This part closes a round camera head from below and ties it to its pedestal on a boat. The head must meet IP65 and still breathe as it warms and cools.

All places count from the head's axis, y toward the bow. Below lies the pedestal's cap, 210 mm wide (x) and 270 mm long, 6 mm thick, with M6 threads at (±65, ±95) and a 50 mm cable hole in the middle. Above, the shell's rim is 448 mm across and presses a foam ring, 422 mm inside, on to this part. Four M5 standoffs with 8 mm studs stand at (±120, ±50); they carry the camera shelf and pull the shell down.

The cables enter through an M32 gland on the axis; its nut is 38 mm across flats and 6 mm high. A breather with an M12 thread is bought. The head weighs about 8 kg and sees 5 g slams, salt and sun.

Seal, standoffs and pedestal all meet on one plane, so this is a flat disc: 448 mm across, to match the shell's rim, in 3 mm aluminium 5052-H32. Any bend or weld would disturb the face on which the foam seals.

The gland sits in a 32.2 mm hole on the axis. Its nut measures 44 mm over the corners and so drops into the cap's 50 mm hole, which lets the disc lie flat on the cap.

Four 6.6 mm holes take the M6 screws, which are driven from inside before the shell goes on. The standoffs screw into M5 clinch nuts on the underside; at x = ±120 these clear the cap's edge at 105 mm. All eight holes pierce the sealed room, so their threads need sealant. That isn't enough for the M6 screws, as water can creep between disc and cap and up past their shanks: each 6.6 mm hole also needs an unbroken ring of sealant round it, laid on the cap before the disc goes down.

The breather has a 12.2 mm hole at y = -165. That is outside the cap, where it meets free air, inside the foam ring, and on the underside, sheltered from rain.

The disc is laser-cut and powder coated, with the clinch holes masked.

CAD program (build123d, mm):

```python
"""Head floor."""

from build123d import *

SHEET = 3
MAST_SCREWS = [(x, y) for x in (-65, 65) for y in (-95, 95)]
HEAD_RIM = 224
PILLARS = [(x, y) for x in (-120, 120) for y in (-50, 50)]
CLINCH_HOLE = {4: 5.4, 5: 6.4}


def disc(d):
    return Face(Wire.make_circle(d / 2))


face = disc(2 * HEAD_RIM)
t = SHEET
holes = [(0, 0, 32.2), (0, -165, 12.2), *[(x, y, 6.6) for x, y in MAST_SCREWS], *[(x, y, CLINCH_HOLE[5]) for x, y in PILLARS]]

with BuildPart(mode=Mode.PRIVATE) as flat:
    with BuildSketch():
        add(face)
        for x, y, d in holes:
            with Locations((x, y)):
                Circle(d / 2, mode=Mode.SUBTRACT)
    extrude(amount=t)

result = flat.part
```
